- Job: turns inside a lock cylinder and throws the bolt with its lug, driven by a knob spindle at all times and by a key through a clutch.
- Datum: axis, x = 0 at mid-gap, key side minus.
- Gap in the body: x = ±5, floor 15.5 mm below the axis. Clips of 16.6 mm outside diameter stand at each side, inner faces at x = ±4.01.
- Lock case: lug tip at 14.8 to 15 mm radius.
- Plug end: 12.95 mm diameter, up to x = -2.2.
- Spindle end: 12.95 mm, from x = 2.2 at rest and from 0 when pushed in. It has a 2.7 mm cross slot, 0.8 mm off centre.
- Clutch: 6.8 mm hub always passing through; two wings 2.5 mm wide, 10.8 mm across, 0.8 mm off centre. Their front moves from x = -2.3 to -0.2. They may enter at one angle only.
- At that angle the lug is 25° off straight down, the wings level and the spindle's slot upright.
- 1.5 N m in use, 2.5 N m at worst, 25,000 cycles.
- 100,000 a year.

Slots, ribs and lug all run along the axis, so the cam can be pressed in one direction. Sintered steel, steam blackened, gives that shape without milling and stands the wings' pressure.

The ring is 16.3 mm across and 7.7 mm wide, 0.16 mm clear of each clip. Its 13.1 mm bore rides on both shaft ends. Beyond the clips' radius the lug widens to 9 mm, leaving 0.5 mm to each side of the gap. Its tip is at 14.85 mm.

A 1.9 mm wall between the two bores has a 7.2 mm hole for the hub and a 2.8 mm slot for the wings, which enter it by 1.8 mm. The slot's mouth flares 0.3 mm each side to catch them. It shares their 0.8 mm offset, so half a turn away about half their width still lands on the wall.

On the spindle's side two 2.5 mm ribs overlap its slot by 1.65 mm at rest. At 1.5 N m each takes about 1500 / (2 × 5.5) = 136 N.

CAD program (CadQuery, mm):

```python
"""Cam."""

from math import hypot, radians, tan
import cadquery as cq

EDGE = 0.2
RING_D, RING_W = 16.3, 7.7
LUG_R, LUG_ROOT_W, LUG_TIP_W, LUG_CORNER, LUG_FILLET = 14.85, 4.8, 6.2, 0.8, 0.5
HEAD_R, HEAD_W, HEAD_SLOPE = 9, 9, 30
PARK = 25
CAM_BORE_D, CAM_HOLE_D, CAM_WALL_X, CAM_WALL, RIBS_APART = 13.1, 7.2, -2, 1.9, 9
DRIVE_D, DRIVE_W, DRIVE_OFFSET, DRIVE_PLAY, DRIVE_FILLET = 10.8, 2.5, 0.8, 0.2, 0.3  # across the wings; width of wings and ribs
WING_SLOT_W, WING_LEAD_IN = 2.8, 0.3


def across(x):
    return cq.Workplane("YZ", origin=(x, 0, 0))


def strip(x, width, turn, length=RING_D):
    """The off-centre band in which the wings, the ribs and their slots lie."""
    return across(x).transformed(rotate=(0, 0, turn)).center(0, -DRIVE_OFFSET).rect(length, width)


def round_inner_corners(body):
    """Fillet the lengthwise edges that lie within the wings' reach."""
    return (
        body.edges("|X")
        .filter(lambda e: hypot(e.Center().y, e.Center().z) < DRIVE_D / 2)
        .fillet(DRIVE_FILLET)
    )


def cam_outline():
    """Ring and lug, the lug straight down."""
    # the lug's sides run on 1 mm past its tip, which the circle then trims
    end_w = LUG_TIP_W + (LUG_TIP_W - LUG_ROOT_W) / (LUG_R - CAM_BORE_D / 2)
    lug = (
        across(0)
        .polyline([(-LUG_ROOT_W / 2, -CAM_BORE_D / 2), (-end_w / 2, -LUG_R - 1),
                   (end_w / 2, -LUG_R - 1), (LUG_ROOT_W / 2, -CAM_BORE_D / 2)])
        .close()
        .extrude(HEAD_W / 2, both=True)
        .intersect(across(0).circle(LUG_R).extrude(HEAD_W / 2, both=True))
    )
    return (
        across(0).circle(RING_D / 2).extrude(HEAD_W / 2, both=True)
        .union(lug)
        .edges("|X").filter(lambda e: e.Center().z < -HEAD_R).fillet(LUG_CORNER)
        .edges("|X").filter(lambda e: -RING_D / 2 < e.Center().z < -1).fillet(LUG_FILLET)
    )


def cam_opening():
    """The opening in the cam's wall, for the clutch's hub and wings."""
    opening = (
        strip(0, WING_SLOT_W, PARK).extrude(HEAD_W / 2, both=True)
        .intersect(across(0).circle((DRIVE_D + DRIVE_PLAY) / 2).extrude(HEAD_W / 2, both=True))
        .union(across(0).circle(CAM_HOLE_D / 2).extrude(HEAD_W / 2, both=True))
    )
    return round_inner_corners(opening)


def cam_socket():
    """The cam's bore on the spindle's side, with its two ribs."""
    x = CAM_WALL_X + CAM_WALL
    socket = (
        across(x).circle(CAM_BORE_D / 2).extrude(RING_W)
        .cut(strip(x, DRIVE_W, PARK + 90).extrude(RING_W))
        .union(across(x).circle(RIBS_APART / 2).extrude(RING_W))
    )
    return round_inner_corners(socket)


def cam_lead_in():
    """The flared mouth of the wings' slot, which steers cam and clutch into line."""
    return strip(
        CAM_WALL_X, WING_SLOT_W + 2 * WING_LEAD_IN, PARK, DRIVE_D + 2 * (DRIVE_PLAY + WING_LEAD_IN)
    ).extrude(WING_LEAD_IN + EDGE, taper=45)


def cam_side():
    """The cam seen from the side: the lug's head is wider than the ring."""
    run = (HEAD_W - RING_W) / 2 * tan(radians(HEAD_SLOPE))
    half = [(HEAD_W / 2, -RING_D), (HEAD_W / 2, -HEAD_R - run), (RING_W / 2, -HEAD_R), (RING_W / 2, RING_D)]
    return (
        cq.Workplane("XZ")
        .polyline(half + [(-x, z) for x, z in reversed(half)])
        .close()
        .extrude(RING_D, both=True)
    )


result = (
    cam_outline()
    .cut(cam_opening())
    .intersect(cam_side())
    .cut(across(CAM_WALL_X).circle(CAM_BORE_D / 2).extrude(-RING_W))
    .cut(cam_socket())
    .cut(cam_lead_in())
)
```
